- Job: close one side of a drone's hub against dust and spray. It carries no flight load, only knocks in handling.
- Above and below: two plates, each 2 mm thick, with 43 mm between them. Each has two slots for this piece, centred 44 mm either side of the middle, with a straight part 10.1 mm long and a width of 1.2 mm.
- At each end: a hinge bracket whose side face stands at 60° to the wall. On the wall's mid-plane these faces are 138 mm apart. Each has an upright groove, 2 mm wide and 1.3 mm deep, so the groove floors are 141 mm apart.
- Assembly: it drops down the grooves into the lower plate and must stay upright by itself until the upper plate goes on.
- Five per frame, 1000 a year.

With no load to carry, the wall can be as thin as its slots allow: 1 mm carbon twill plate, routed to a flat outline. It needs no screws.

It is 140 mm long, so each end stands about 1 mm inside its bracket's groove and the wall cannot tip over while the hub is open. The body is 42.8 mm high, 0.2 less than the gap, so the plates close on the brackets and never on the wall.

Four tabs, 10 mm wide, reach 47 mm overall and end flush with the outer faces of both plates. A router leaves a radius in an inside corner, which would hold the shoulder off the plate. A round notch of 2.5 mm diameter beside each tab removes it. Corners of tabs and body are cut off by 0.7 mm, so four tabs and two grooves find their places by hand.

By itself, the wall does not keep out dust and spray: the notches, one on each side of every tab, leave eight openings 2.5 mm wide and over 1 mm high, and a slit of 0.2 mm stays open along the upper plate. The slots, 0.2 mm wider than the tabs are thick, also let water through both plates. So the wall is sealed in place with neutral-cure silicone, which doesn't corrode the electronics inside. Once the upper plate is screwed down, a bead is pressed into the joint from outside, all round the wall and up both grooves, filling the notches, and more is wiped into the slots round all four tabs, from above and below the hub. The silicone needs about a day to cure. To open the hub again, the bead is cut with a knife, and a fresh one is laid afterwards.

The model, in build123d:

```python
"""Wall, drawn lying flat: x runs along it and y upward, both from its middle; z runs through its thickness from one face."""

from build123d import *

PLATE = 2
HUB_GAP = 43
WALL = 1
WALL_L = 140
TAB_L, TAB_AT, TAB_PLAY = 10, 44, 0.1
TAB_LEAD = 0.7  # chamfer on the corners of tabs and walls
TAB_RELIEF = 2.5  # round notch beside each tab, filled with silicone once the hub is closed


def wall_blank():
    with BuildSketch() as wall:
        Rectangle(WALL_L, HUB_GAP - 2 * TAB_PLAY)
        chamfer(wall.vertices(), TAB_LEAD)
        with GridLocations(2 * TAB_AT, 0, 2, 1):
            Rectangle(TAB_L, HUB_GAP + 2 * PLATE)
            with GridLocations(TAB_L + TAB_RELIEF, HUB_GAP - 2 * TAB_PLAY, 2, 2):
                Circle(TAB_RELIEF / 2, mode=Mode.SUBTRACT)
        chamfer(wall.vertices().filter_by(lambda v: abs(v.Y) > HUB_GAP / 2), TAB_LEAD)
    return wall.sketch


blank = wall_blank()
with BuildPart() as wall:
    extrude(blank, amount=WALL)

result = wall.part
```
